A long shaft carries the roll drive through a robot's forearm to an exchangeable wrist. All positions are distances behind the pitch axis, in mm.

- It runs inside a tube of Ø20 bore that turns separately and ends at 759.
- Front: the wrist brings a male spline, module 0.6, 18 teeth, 20°, from 72 to 86, with a slim point to 90. It must slide out forwards while the shaft stays.
- Rear: a gear of Ø12 bore sits at 763 to 785, on a 4 × 4 × 10 key centred at 772. A 6001 bearing (12 × 28 × 8) follows, then an end washer with an M5 screw.
- Torque up to 18 N m, in both directions; about 2,400 rpm.
- 300 are needed each year.

Whirling, not torque, settles the diameter. Between the rear bearing and the spline lie about 0.71 m. A Ø17 steel bar first whirls near 4,100 rpm, well above 2,400; Ø12 throughout would come down to about 2,900. Ø17 still leaves 1.5 mm all round in the tube.

The wrist's spline is male, so the front end holds the socket: drilled Ø10 and rotary-broached over 15 mm. The plain bore runs on to 18.5 mm, with room for the spline's point, which finds the hole first.

At the rear the shaft steps down to Ø12. The shoulder at 763 locates the gear, and the bearing follows against it. The shaft ends 0.5 mm short of the bearing's face, so the washer clamps the ring. At 18 N m the Ø12 end sees 53 MPa in torsion, before the key seat's notch, which suits 42CrMo4.

Ground bar needs turning only at its ends, held in a collet.

The model, in build123d:

```python
"""Roll shaft."""

import math
from collections import namedtuple
from build123d import *

WAYS = {"+X": (1, 0, 0), "-X": (-1, 0, 0), "+Y": (0, 1, 0), "-Y": (0, -1, 0), "+Z": (0, 0, 1), "-Z": (0, 0, -1)}
Holes = namedtuple("Holes", "way level spots d depth tap seat rise ream", defaults=(0, 0, 0, False))
Gear = namedtuple("Gear", "module teeth start end play", defaults=(0.05,))  # play: how much each tooth is thinned
Spline = namedtuple("Spline", "teeth minor major")  # teeth of the wrist's male spline; bore and root of this shaft's socket
Key = namedtuple("Key", "width height sunk length")
COARSE = {3: 0.5, 4: 0.7, 5: 0.8, 6: 1, 8: 1.25, 10: 1.5, 12: 1.75, 16: 2, 20: 2.5}


def polar(radius, angle, centre=(0, 0)):
    return centre[0] + radius * math.cos(math.radians(angle)), centre[1] + radius * math.sin(math.radians(angle))


def tapped(way, level, spots, d, depth, through=0, pitch=0):
    """Tapped holes: drilled three pitches deeper than the thread, or through so much metal."""
    pitch = pitch or COARSE[d]
    return Holes(way, level, spots, round(d - pitch, 1), through or depth + 3 * pitch, (d, pitch, depth))


def steps(start, *lengths):
    """(radius, z) along a stepped round: from start, each (diameter, to z)."""
    ends = [start, *(z for _, z in lengths)]
    return [(d / 2, z) for (d, end), begin in zip(lengths, ends) for z in (begin, end)]


def profile(outer, inner=None, edge=0.5):
    """Half section of a turned piece, with its square outside corners chamfered."""
    points = [Vector(p) for p in (*outer, *(inner or [(0, outer[0][1]), (0, outer[-1][1])])[::-1])]
    out = []
    for a, p, b in zip(points[-1:] + points, points, points[1:] + points[:1]):
        u, v = (p - a).normalized(), (b - p).normalized()
        size = min(edge, 0.4 * (p - a).length, 0.4 * (b - p).length)
        out += [p - u * size, p + v * size] if size and p.X and u.cross(v).Z > 0.999 and abs(u.X * u.Y) < 1e-6 else [p]
    return [(round(p.X, 3), round(p.Y, 3)) for p in out]


CENTRE = (0, 0)
KEYS = {32: Key(10, 8, 5, 32), 30: Key(5, 5, 3, 14), 22: Key(6, 6, 3.5, 28), 15: Key(5, 5, 3, 14), 12: Key(4, 4, 2.5, 10)}  # DIN 6885 A, by shaft
ROLL_SPLINE = Spline(Gear(0.6, 18, 72, 86, 0.06), 10, 12.3)
STUB_POINT = 90
ROLL_SOCKET = Holes("-Z", ROLL_SPLINE.teeth.start, [CENTRE], ROLL_SPLINE.minor, STUB_POINT + 0.5 - ROLL_SPLINE.teeth.start)
ROLL_SOCKET_END = ROLL_SPLINE.teeth.end + 1
ROLL_SHAFT = profile(steps(ROLL_SOCKET.level, (17, 763), (12, 792.5)))
ROLL_GEAR_KEY = 772


def on(way, level, spot=CENTRE):
    """The plane of a face that looks that way, with its origin at the spot."""
    at = list(spot)
    at.insert("XYZ".index(way[1]), level)
    return Plane(tuple(at), x_dir=(0, 1, 0) if way[1] == "X" else (1, 0, 0), z_dir=WAYS[way])


def at(way, level, spot=CENTRE):
    return on(way, level, spot).location


def places(holes, lift=0):
    return [at(holes.way, holes.level, spot) * Pos(0, 0, lift) for spot in holes.spots]


def half(points, plane=Plane.XY):
    """Sketch of a half section (radius, z) beside the plane's normal."""
    return Face(Wire.make_polygon([plane.from_local_coords((r, 0, z)) for r, z in points]))


def outline(points, plane=Plane.XY):
    """Sketch of a polygon whose corners (u, v, radius) may be rounded."""
    flat, bends = [Vector(p[0], p[1]) for p in points], []
    for a, p, b, given in zip(flat[-1:] + flat, flat, flat[1:] + flat[:1], points):
        u, v, r = (a - p).normalized(), (b - p).normalized(), given[2] if len(given) > 2 else 0
        angle = math.radians(u.get_angle(v)) / 2
        bends.append([p + u * (r / math.tan(angle)), p + (u + v).normalized() * (r / math.sin(angle) - r), p + v * (r / math.tan(angle))] if r else [p])
    edges = []
    for bend, following in zip(bends, bends[1:] + bends[:1]):
        edges += [Edge.make_three_point_arc(*bend)] if len(bend) > 1 else []
        edges.append(Edge.make_line(bend[-1], following[0]))
    return plane * Face(Wire(edges))


def spin(points, plane=Plane.XY, mode=Mode.ADD):
    """Revolves a half section, whose corners may be rounded, about the plane's normal."""
    sketch = outline(points, Plane(plane.origin, x_dir=plane.x_dir, z_dir=-plane.y_dir))
    revolve(sketch, Axis(plane.origin, plane.z_dir), mode=mode)


def drill(*patterns, frame=Location()):
    """Patterns of plain, counterbored, reamed or tapped holes."""
    for holes in patterns:
        r = holes.d / 2
        wall = [(r, -holes.depth), (r, 0)]
        if holes.tap:
            d, _, length = holes.tap
            wall = [(r, -holes.depth), (r, -length)] * (length < holes.depth) + [(d / 2, -length), (d / 2, 0)]
        if holes.seat:
            wall += [(holes.seat / 2, 0), (holes.seat / 2, holes.rise)]
        cutter = Solid.revolve(half([(0, -holes.depth), *wall, (0, holes.rise)]), 360, Axis.Z)
        add([frame * place * cutter for place in places(holes)], mode=Mode.SUBTRACT)


def key_seat(shaft, z):
    key = KEYS[shaft]
    plane = Plane((shaft / 2 - key.sunk, 0, z), x_dir=(0, 0, 1), z_dir=(1, 0, 0))
    extrude(slot_sketch(key.length, key.width, plane), key.height, mode=Mode.SUBTRACT)


def slot_sketch(length, width, plane):
    with BuildSketch(plane) as sketch:
        SlotOverall(length, width)
    return sketch.sketch


def tooth_angle(module, teeth, radius, play):
    """Half the angle, in radians, that a 20 degree involute tooth takes up at that radius."""
    base = module * teeth / 2 * math.cos(math.radians(20))
    involute = lambda angle: math.tan(angle) - angle
    return (math.pi / 2 - play / module) / teeth + involute(math.radians(20)) - involute(math.acos(min(base / radius, 1)))


def socket_outline(spline):
    """The bore of a splined hub, with a gap on +x."""
    module, teeth = spline.teeth[:2]
    flank = [(d / 2, math.degrees(tooth_angle(module, teeth, d / 2, 0))) for d in (spline.minor, module * teeth, module * (teeth + 1), spline.major)]
    return [polar(r, 360 * k / teeth + side * a) for k in range(teeth) for side in (-1, 1) for r, a in flank[::-side]]


def cut_socket(spline, end):
    extrude(outline(socket_outline(spline), Plane.XY.offset(spline.teeth.start)), end - spline.teeth.start, mode=Mode.SUBTRACT)


def end_taps(shaft):
    return [tapped(way, end(z for _, z in shaft), [CENTRE], 5, 10) for way, end in (("-Z", min), ("+Z", max))]


with BuildPart() as shaft:
    spin(ROLL_SHAFT)
    key_seat(12, ROLL_GEAR_KEY)
    drill(ROLL_SOCKET, end_taps(ROLL_SHAFT)[1])
    cut_socket(ROLL_SPLINE, ROLL_SOCKET_END)

result = shaft.part
```
